The front half of a round floor robot is a shell that gives way when it hits something. Datum: the shell's own axis and the floor; 90° is straight ahead. The body's axis lies 1 mm behind at rest.

- It moves 4 mm back, or 2.5 mm aside and as far back. The robot weighs 2.9 kg with a full bin and runs at 0.3 m/s.
- Below: a flat ring, radius 154.6 to 166, top face 22.7 mm up. Its holes for 2.2 mm screws lie at radius 162.4, at 1.5, 27, 52 and 81.5° and mirrored.
- Above: the body's cover, 76 mm high, nose radius 146.3. A ledge 73 mm up runs out to radius 157.
- Behind: stops on the body at 58 and 122°, each with a switch that the shell's inner face presses as it comes to rest on the stop. Beyond the shell's ends the body's flanks begin, on a line from 141 mm aside and 10 mm behind the axis to 176 mm aside and 35.5 mm behind.
- An infrared window, 1.3 mm thick and about 250 × 20 mm seen from ahead, sits flush, its middle 50 mm up.
- Behind it, 50.5 mm up, sensors at 52, 90 and 128° each have emitter and receiver 6.8 mm either side.
- 60,000 a year.

The worst knock is ½ × 2.9 × 0.3² = 0.13 J, again and again, so the shell wants a tough plastic rather than a stiff one. It is ABS, 2.8 mm thick and 166 mm in radius.

A lip along the top reaches in to radius 150. Pushed fully back it stops about 0.7 mm short of the cover's nose, and it glides 0.3 mm above the ledge, so little dirt gets through. Eight bosses take the ring's screws. With the cover's ledge out to radius 157, the two at 81.5 and 98.5° clear its edge by less than 0.1 mm when pushed fully back, which moulding tolerance uses up: they can strike it before the shell reaches its stops, and a switch may then fail to trip. Bosses slimmer by 0.5 mm on that side would keep only 0.6 mm of wall round the screw's hole, so the cover's designer is asked to end the ledge at radius 156.5, which leaves over 0.5 mm.

The window lies in a recess 1.3 mm deep, which leaves 1.5 mm of wall to bond it to. Six openings of at least 6.8 × 9 mm pass the light. The outer sensors look out along their radius, so seen from ahead their openings lie 10.7 mm apart, not 13.6 mm like the middle pair: at 13.6 mm the beam nearer the front would pass only 0.6 mm from its opening's edge and be partly cut off, and at 10.7 mm both beams keep at least 2.4 mm. A screw boss stands between their emitter and receiver, but it reaches only 2.7 mm in from the wall and leaves about 11 mm open to the sensor's board, so it stops only part of the stray light.

One slide, drawn straight ahead, forms recess and openings together. It also takes up to 0.5 mm off either side of the two bosses between the outer pairs, which leaves them 3.6 mm wide there, 16 mm from the ends of their screw holes.

The model, in build123d, is of the shell alone:

```python
"""Bumper, drawn upside down about its own axis: the front is +y, and z runs down from 96 mm above the floor."""

import math
from build123d import *

DRAFT, SHUT_OFF = 0.7, 3  # degrees; the second where cavity and core shut on each other
SEAM_GAP = 0.3
SMALL_PILOT = 1.75
ROOF = 20  # top face
LEDGE_Z = 73
END_LAND = 0.8  # the bumper's ends keep the outside's draft on a land, that wide at its narrowest
TOP_LEDGE_Z = 23
R_TOP_NOSE = 146.5
EYE_Z = 45.5
EYE_ANGLES = (52, 90, 128)
EYE_X = 6.8
R_BUMPER = 166
BUMPER_WALL = 2.8
BUMPER_END = (150, -10), (168, -23)
RETAINER_Z = LEDGE_Z + SEAM_GAP
RETAINER_SCREW_R, RETAINER_SCREW_ANGLES = 162.4, (1.5, 27, 52, 81.5, 98.5, 128, 153, 178.5)
WINDOW_X, WINDOW_Z, WINDOW_T, WINDOW_NOTCH = 125, (36, 56), 1.3, (12, 0.6)
ADD, CUT, KEEP = Mode.ADD, Mode.SUBTRACT, Mode.INTERSECT
SIDES = (1, -1)
ALONG_Y = Plane(origin=(0, 0, 0), x_dir=(1, 0, 0), z_dir=(0, -1, 0))  # outlines in x, z; heights are -y


def polar(radius, angle, centre=(0, 0)):
    return centre[0] + radius * math.cos(math.radians(angle)), centre[1] + radius * math.sin(math.radians(angle))


def outline(*corners):
    """A face through corners (x, y) or (x, y, corner radius)."""
    if sum(a[0] * b[1] - b[0] * a[1] for a, b in zip(corners, corners[1:] + corners[:1])) < 0:
        corners = corners[::-1]
    face = Face(Wire.make_polygon([c[:2] for c in corners]))
    for x, y, radius in (c for c in corners if len(c) > 2 and c[2] > 0):
        face = face.fillet_2d(radius, [face.vertices().sort_by_distance((x, y, 0))[0]])
    return face


def rectangle(xs, ys, radius=0):
    return outline((xs[0], ys[0], radius), (xs[1], ys[0], radius), (xs[1], ys[1], radius), (xs[0], ys[1], radius))


def disc(d, at=(0, 0)):
    return Face(Wire.make_circle(d / 2, Plane((*at, 0))))


def about(half, middle=0):
    return middle - half, middle + half


def grown(face, by):
    return Face(face.faces()[0].outer_wire().offset_2d(by, kind=Kind.INTERSECTION)) if by else face.faces()[0]


def drafted(face, z0, z1, draft=DRAFT):
    """The outline at z0, drawn to z1; it narrows on the way, or widens if the draft is negative."""
    solid = Solid.extrude(Pos(0, 0, z0) * face.faces()[0], (0, 0, z1 - z0))
    if draft:
        walls = [f for f in solid.faces() if abs(f.normal_at().Z) < 1e-6]
        solid = solid.draft(walls, Plane((0, 0, z0), z_dir=(0, 0, z1 - z0)), draft)
    return solid


def pad(face, z0, z1, draft=DRAFT, mode=ADD, on=Plane.XY):
    add([on * drafted(f, z0, z1, draft) for f in face.faces()], mode=mode)


def boss(places, d, z0, z1, draft=DRAFT, mode=ADD, on=Plane.XY):
    """Round posts of diameter d at z0."""
    high = abs(z1 - z0)
    tip = d / 2 - high * math.tan(math.radians(draft))
    planes = [Plane((x, y, z0), x_dir=(0.6, 0.8, 0), z_dir=(0, 0, z1 - z0)) for x, y in places]
    add([on * (Solid.make_cone(d / 2, tip, high, p) if draft else Solid.make_cylinder(d / 2, high, p)) for p in planes], mode=mode)


def bore(places, d, z0, z1, draft=0, on=Plane.XY):
    boss(places, d, z0, z1, draft, CUT, on)


def lathe(*corners, mode=ADD, start=-90, arc=360, at=(0, 0), on=Plane.XY):
    """Revolves a section of corners (r, z) or (r, z, corner radius)."""
    add(on * (Pos(*at) * Rot(0, 0, start) * Solid.revolve(Plane.XZ * outline(*corners), arc, Axis.Z)), mode=mode)


RETAINER_SCREWS = [polar(RETAINER_SCREW_R, a) for a in RETAINER_SCREW_ANGLES]
R_BUMPER_TOP = R_BUMPER - 0.6


def bumper_zone():
    (x0, y0), (x1, y1) = BUMPER_END
    return outline((x0, y0), (x1, y1), (x1, x1), (-x1, x1), (-x1, y1), (-x0, y0))


def bumper_wall(t=0, deep=BUMPER_WALL):
    """The layer of the bumper's wall from t to deep under its face."""
    return Solid.revolve(Plane.XZ * outline((R_BUMPER_TOP - deep, ROOF), (R_BUMPER_TOP - t, ROOF), (R_BUMPER - t, RETAINER_Z), (R_BUMPER - deep, RETAINER_Z)), 180, Axis.Z)


def window_prism(t=0):
    """The window's recess, with a notch in which the stub of its gate stands free; t inside it, the window."""
    plan, (wide, deep) = rectangle(about(WINDOW_X - t), (WINDOW_Z[0] + t, WINDOW_Z[1] - t), 5 - t), WINDOW_NOTCH
    return ALONG_Y * drafted(plan if t else plan + rectangle(about(wide / 2), about(deep, WINDOW_Z[1])), -95, -R_BUMPER - 20, -0.5)


def eye_prisms():
    """An opening for each obstacle sensor's emitter and receiver; at the outer two sensors the screw boss between them stops part of the stray light."""
    xs = [polar(RETAINER_SCREW_R, a)[0] + s * polar(EYE_X, a)[1] for a in EYE_ANGLES for s in SIDES]  # each sensor looks out along its radius
    return [ALONG_Y * drafted(rectangle(about(3.4, x), about(4.5, EYE_Z), 1.5), -110, -R_BUMPER - 20, -0.5) for x in xs]


def bumper_cone():
    """From the open edge to the lip."""
    return drafted(disc(2 * (R_BUMPER - END_LAND)), RETAINER_Z, TOP_LEDGE_Z - SEAM_GAP, SHUT_OFF)


inner = R_BUMPER - BUMPER_WALL
with BuildPart() as bumper:
    lathe((R_TOP_NOSE + 3.5, ROOF), (R_BUMPER_TOP, ROOF, 5.5), (R_BUMPER, RETAINER_Z), (inner, RETAINER_Z),
          (R_BUMPER_TOP - BUMPER_WALL, TOP_LEDGE_Z - SEAM_GAP, 3), (R_TOP_NOSE + 3.5, TOP_LEDGE_Z - SEAM_GAP))
    pad(bumper_zone(), RETAINER_Z, ROOF - 1, 0.5, KEEP)
    add(bumper_cone() - drafted(grown(bumper_zone(), -0.6), ROOF, RETAINER_Z, 0.5), mode=CUT)  # inside the land the ends take the inside's draft
    with BuildPart():
        boss(RETAINER_SCREWS, 4.9, ROOF + 1, RETAINER_Z, 0.5)
        lathe((0, ROOF + 1), (R_BUMPER_TOP - 5, ROOF + 1), (R_BUMPER_TOP - 1.5, ROOF + 5), (R_BUMPER - 1.5, RETAINER_Z), (0, RETAINER_Z), mode=KEEP)
    bore(RETAINER_SCREWS, SMALL_PILOT, RETAINER_Z, RETAINER_Z - 7)
    add([bumper_wall(-1, WINDOW_T) & window_prism(), *eye_prisms()], mode=CUT)  # recess for the window

result = bumper.part
```
